A blackboard turns on two of these and is clamped by a wing nut on each. It's 400 a year.

Your datum is the outer face of the 5 mm steel plate on the board that holds the stud; its hole is 10 mm, and the stud is welded in from behind. Going outwards from there you pass a leather ring (0 to 2 mm), a steel plate with a 12.6 mm slot (2 to 5), a wooden post (5 to 55), a steel plate with a 12.6 mm hole (55 to 58) and a loose washer (58 to 63). That washer must turn with the stud; its hole is 9.2 mm across two flats. Then comes the M12 wing nut, with its boss ending at 78.6 and its wings at 94.2.

The nut pulls with 770 N. The board's weight adds 60 N, mostly at the slotted plate. Wood and leather will shrink by up to 2.5 mm in all, and the nut must still clamp.

Turned from S235, which welds well, the stud is 12 mm thick and 93 mm long, so when new its tip lies between the wings. A spigot of 9.9 x 4 mm enters the plate and leaves 1 mm behind it for the weld. The shoulder sets the stud square.

Two flats, 9 mm across, drive the washer. They start at 55.5 mm, which is 2.5 mm inside the washer's place, so the washer can follow the shrinkage. The M12 thread starts at 60.5 mm, and half of the washer therefore bears on plain metal. At the thread's root, between the flats, about 74 mm² remain: 770 N gives 10 MPa.

The price of the long flats is that the outer plate's hole has only 0.5 mm of the full round to bear on when new. I accept that, because the weight rests mostly on the inner plate, where the stud is whole. The tip is chamfered 1.2 mm to start the nut.

The model, in FreeCAD:

```python
"""Stud. Stands on its shoulder; the flats drive the keyed washer."""

import FreeCAD as App
import Part
from FreeCAD import Vector

FIT = 0.1  # a peg or spigot is so much thinner than its hole
STUD = 12
STUD_L = 93
STUD_CHAMFER = 1.2
FLAT_L = 37.5
FLATS = 9
SPIGOT = 10
SPIGOT_L = 4

r, spigot = STUD / 2, (SPIGOT - FIT) / 2
stud = Part.makeCylinder(r, STUD_L)
top = [e for e in stud.Edges if e.BoundBox.ZMin > STUD_L - 0.01]
stud = stud.makeChamfer(STUD_CHAMFER, top)
stud = stud.fuse(Part.makeCylinder(spigot, SPIGOT_L, Vector(0, 0, -SPIGOT_L)))

flats = [
    Part.makeBox(STUD, STUD, FLAT_L, Vector(x, -STUD / 2, STUD_L - FLAT_L))
    for x in (-FLATS / 2 - STUD, FLATS / 2)
]

result = stud.cut(flats)
Part.show(result)
```
